In a small air cylinder that moves a gauging head, the rod stands still and the barrel travels. The rod ties the piston to a fixed end block. Distances are from the end block's inner face.

- Piston: its 10 mm seat has its floor at 120 mm; an M5 countersunk screw reaches 10.5 mm beyond that floor into the rod.
- End block: a 6 mm shoulder screw with an M5 end, 9.5 mm long, passes through a 7 mm hole. The rod's end bears on the face round it.
- Gland: 10 mm bore, with an O-ring and a wiper for a 10 mm rod. It comes no nearer than 37 mm, wiper lip included.
- Loads: 200 N in compression, 118 N in tension.
- The bore is 20 mm at 0.5 MPa, and the opening side must give at least 110 N.
- Someone must be able to hold the rod while its screws are tightened.
- Damp air, dusty hall. Eighty a year.

Opening force limits the diameter. A 9.95 mm rod in a 20 mm bore leaves 236 mm², or 118 N at 0.5 MPa. A 12 mm rod would leave 100 N, short of the 110 N asked for. The chosen size also runs in the standard 10 mm seals.

The rod is stainless 303, because damp air would rust plain steel under the seals. It is turned to 120 mm, tapped M5 at both ends with 13.5 mm of thread, then ground for the O-ring.

Two flats, 9 mm across and 6 mm long, take a spanner at the end block. They stay outside the gland, which stops 37 mm away. Each flat runs out over a 3 mm radius, so the seals ride up a curve when the gland is slid on, not over a sharp step. Both ends have 0.5 mm chamfers.

CAD program (build123d, mm):

```python
"""Piston rod. z = 0 is its piston end; the end block's inner face lies at z = 120."""

from build123d import *

G18, G14 = 9.73, 13.16  # pipe threads G1/8 and G1/4, major diameter
CORE = {3: 2.5, 4: 3.3, 5: 4.2, 6: 5, 8: 6.8, 10: 8.5, 20: 17.5, G18: 8.8, G14: 11.8}
EDGE = 0.5  # lead-in and broken edge of turned pieces
ROD_D = 9.95
ROD_L = 120
ROD_TAPPED = (13.5, 16)
ROD_FLATS, ROD_RUN_OUT = (9, 6), 3  # across, long: a spanner holds the rod while its screws are tightened; the gland's seals ride up the round run-out
UP = (0, 0, 1)
DOWN = (0, 0, -1)
HIGH = (Align.CENTER, Align.CENTER, Align.MAX)


def at(point, z=UP, x=None):
    """A place at the point, with its z (and x) pointing that way."""
    return Location(Plane(point, x_dir=x, z_dir=z))


def both(size):
    return -size / 2, size / 2


def bore(d, depth):
    Cylinder(d / 2, depth, align=HIGH, mode=Mode.SUBTRACT)


def tapped(d, thread, drilled):
    bore(d, thread)
    bore(CORE[d], drilled)


def outside(d, low, high, first=EDGE, last=EDGE):
    """Radius and height along a turned diameter, with its ends chamfered."""
    return [(d / 2 - first, low), *[(d / 2, low + first)] * bool(first), *[(d / 2, high - last)] * bool(last), (d / 2 - last, high)]


def turned(outer, inner=None):
    """Revolves the section between an outer and an inner profile, both listed upward."""
    inner = inner or [(0, outer[0][1]), (0, outer[-1][1])]
    with BuildSketch(Plane.XZ) as section:
        Polygon(*outer, *inner[::-1], align=None)
    revolve(section.sketch, Axis.Z)


ROD_SECTION = outside(ROD_D, 0, ROD_L)

across, length = ROD_FLATS
with BuildPart() as part:
    turned(ROD_SECTION)
    with BuildSketch(Plane.XZ):
        with Locations(*[(x, ROD_L) for x in both(across + ROD_D)]):
            RectangleRounded(ROD_D, 2 * (length + ROD_RUN_OUT), ROD_RUN_OUT)
    extrude(amount=ROD_D, both=True, mode=Mode.SUBTRACT)
    with Locations(at((0, 0, 0), DOWN), (0, 0, ROD_L)):
        tapped(5, *ROD_TAPPED)

result = part.part
```
